Please design the stop button in a small robot's chest. Measure outward from the front face of the circuit board behind it.

- The shell's oval hole is 6.24 wide and 8.04 high at its mouth, and guides the button top and bottom in to 4.2. The skin lies about 9.4 out and leans back 8° toward the top.
- Two ribs inside the shell, 1.7 above and below centre, face the board at 6.2 and must stop the button from falling out.
- Two screw bosses, 4.2 across at the board and 4.3 at the ribs, stand at 8.4 each side.
- The switch is 6 x 6, its plunger top at 3.1, with 0.2 stroke at 0.5 N. A foam pad, 5 x 5 x 1, goes between button and plunger with 0.1 play, and may be squeezed by 0.4 after the click.

A child may push with 50 N, which the switch must not carry. Indoor use, 50,000 a year.

The switch allows 0.1 + 0.2 + 0.4, or 0.7 mm, of travel before something else must take the push. Two legs do so: they are 3.5 mm long from a back face 4.2 mm off the board, so they land after exactly 0.7. Their tips are 1.5 mm across, and 25 N on each gives 14 MPa, which ABS carries.

The legs stand on two wings, 4.9 mm each side of centre, clear of the switch. The wings are 11.6 mm across, which leaves 0.4 mm to each boss, and 2 mm thick, so they rest on the shell's ribs when released.

The cap is 6 x 7.8 mm at its back. Straight sides would leave 0.12 mm of gap all round at the mouth, but would drag in the mould, so the cap's sides, the wings and the pockets all narrow by 0.5° toward the face. Over the cap's 5.5 mm this takes 0.05 mm a side and leaves a gap of 0.17 mm at the mouth. Its domed face tilts 8° with the chest and stands about 0.3 mm proud, so a finger finds it. Moulded in ABS, it is cored from behind to avoid a sink mark; two webs stay to carry the foam. A single web of 1.8 mm would be as thick as the face over it, where about 60% is the limit, and could still sink a line across the face. The two are 1 mm thick where they meet the face, and 1 mm apart. The leaning face is 1.65 mm thick over the upper web and 1.93 mm over the lower, so they come to 61% and 52% of it.

CAD program (CadQuery, mm):

```python
"""Button. z points out of the chest, from the back of the wings, which lies 4.2 off the board.
The values named Y are measured from the robot's wheel axle toward its back."""

import math

import cadquery as cq

BUTTON_WIDE = 6
BUTTON_HIGH = 7.8
BUTTON_FACE_Y = -25
BUTTON_CROWN = 35
BUTTON_TILT = 8
BUTTON_PLAY, SWITCH_STROKE, BUTTON_GIVE = 0.1, 0.2, 0.4  # once the switch has clicked, a foam cushion gives until the legs land
BUTTON_TRAVEL = BUTTON_PLAY + SWITCH_STROKE + BUTTON_GIVE
WING_WIDE, WING_HIGH, WING_THICK, BUTTON_LEG_X = 11.6, 4.6, 2, 4.9
FOAM_THICK = 1
POWER_TOP_Y = -15.3
SWITCH_HIGH = 3.1
SLOPE = 0.0087  # 0.5 degrees of draft


def pair(x, z):
    return [(-x, z), (x, z)]


def oval(wide, high, tall):
    return (
        cq.Workplane("XY")
        .ellipse(wide / 2, high / 2)
        .workplane(offset=tall)
        .ellipse(wide / 2 - tall * SLOPE, high / 2 - tall * SLOPE)
        .loft(ruled=True)
    )


def wing(z):
    return (
        cq.Sketch()
        .rect(WING_WIDE - 2 * z * SLOPE, WING_HIGH - 2 * z * SLOPE)
        .vertices()
        .fillet(1 - z * SLOPE)
        .reset()
        .moved(cq.Location((0, 0, z)))
    )


BUTTON_BACK_Y = POWER_TOP_Y - SWITCH_HIGH - BUTTON_PLAY - FOAM_THICK

face = BUTTON_BACK_Y - BUTTON_FACE_Y
deep = face - 1.8

# the cap, which narrows toward the face
tilt = math.radians(BUTTON_TILT)
crown_center = (0, -BUTTON_CROWN * math.sin(tilt), face - BUTTON_CROWN * math.cos(tilt))
crown = cq.Workplane(cq.Plane(crown_center, (0, 0, -1), (1, 0, 0))).sphere(BUTTON_CROWN)
button = oval(BUTTON_WIDE, BUTTON_HIGH, face + 1).intersect(crown)
button = button.faces("%SPHERE").edges().fillet(0.35)

# wings behind the shell
wings = cq.Workplane("XY").placeSketch(wing(0), wing(WING_THICK)).loft(ruled=True)
button = button.union(wings)

# cored out behind the face
button = button.cut(oval(BUTTON_WIDE - 2.2, BUTTON_HIGH - 2.2, deep))

# two webs that carry the cushion, 1 thick at the face, and end inside the cap's wall
web = (
    cq.Workplane("YZ")
    .polyline([(deep * SLOPE - 0.5, 0), (0.5 - deep * SLOPE, 0), (0.5, deep), (-0.5, deep)])
    .close()
    .extrude(BUTTON_WIDE / 2 - 0.6, both=True)
)
for y, z in pair(1, 0):
    button = button.union(web.translate((0, y, z)))

# legs that land on the board beside its two screws
leg_long = POWER_TOP_Y - BUTTON_BACK_Y - BUTTON_TRAVEL
leg = cq.Workplane(obj=cq.Solid.makeCone(0.75, 0.85, leg_long))
for x, z in pair(BUTTON_LEG_X, 0):
    button = button.union(leg.translate((x, 0, z - leg_long)))

result = button
```
